- Two of these tie the cylinder head of a bending press to the foot of its post, one on each side.
- Datum: the head's rear face; distances run forward on one straight line, 37.5 mm above the bench.
- Head: two bolts with 12 mm plain shanks, at 13 and 39 mm.
- Post: a 15.85 mm pin at 212 mm, which also has to be pushed through by hand at assembly.
- Post stop: a 6 mm dowel at 175 mm.
- Wide busbar stands on the upper edge, which must lie 17.5 mm above the line.
- Load: up to 43.7 kN in tension, repeated, shared by the two bolts.
- Oil, copper chips, site damp.
- 6,000 a year, at low cost.

Pure tension between holes on one line needs nothing more than flat bar. I take 35 x 12 mm C45, sawn to 242 mm, drilled, reamed and blackened. No tooling is needed, and the same section puts the upper edge 17.5 mm above the line and the lower edge 20 mm clear of the bench.

The weakest section is at the 16 mm pin hole: 43.7 kN / (19 x 12 mm) = 192 MPa. Beyond that hole 22 mm of steel remains to the front end. At the rear only 7 mm is left behind the first bolt hole. With half the load on that bolt, the shear is 21.9 kN / (2 x 7 x 12 mm) = 130 MPa, which C45 stands.

The bolt holes are reamed to 12.1 mm so that both bolts share the pull. The dowel hole is 6.1 mm, a slip fit.

The model, in build123d:

```python
"""Lower strap."""

from math import radians, tan
from build123d import *

STRAP_L, STRAP_H, STRAP_T = 242, 35, 12
BOLT_YS = (13, 39)
BOLT_HOLE = 12.1
PIN_Y = 212
PIN_HOLE = 16
PIN_LEAD = 0.8
REST_Y = 175
REST_HOLE = 6.1
HANDLE_Y = 75
HANDLE_HOLE = 8.5
STOP_Y = 82
STOP_UP = 11.5
TETHER_Y = 230
TETHER_DEPTH = 7.5


def section(*points):
    """Half section of a round piece, from (diameter, z) corners."""
    return Face(Wire.make_polygon([(d / 2, 0, z) for d, z in points]))


def drilled(d, depth):
    """A blind hole from z = 0 downward, with its drill point."""
    return Solid.revolve(section((0, 0), (d, 0), (d, -depth), (0, -depth - d / 2 * tan(radians(20)))), 360, Axis.Z)


upper = False
near = False

with BuildPart() as strap:
    with BuildSketch():
        Rectangle(STRAP_L, STRAP_H, align=(Align.MIN, Align.CENTER))
        with Locations([(y, 0) for y in BOLT_YS]):
            Circle(BOLT_HOLE / 2, mode=Mode.SUBTRACT)
        with Locations((PIN_Y, 0)):
            Circle(PIN_HOLE / 2, mode=Mode.SUBTRACT)
    extrude(amount=STRAP_T / 2, both=True)
    with Locations((HANDLE_Y if upper else REST_Y, 0)):
        Hole((HANDLE_HOLE if upper else REST_HOLE) / 2)
    if upper:
        with Locations((PIN_Y, 0, STRAP_T / 2)):
            CounterSinkHole(PIN_HOLE / 2, PIN_HOLE / 2 + PIN_LEAD, counter_sink_angle=90)
    if near:
        with Locations((STOP_Y, STOP_UP)):
            Hole(3)
        with Locations(Pos(TETHER_Y, STRAP_H / 2) * Rot(-90, 0, 0)):
            add(drilled(4, TETHER_DEPTH), mode=Mode.SUBTRACT)

result = strap.part
```
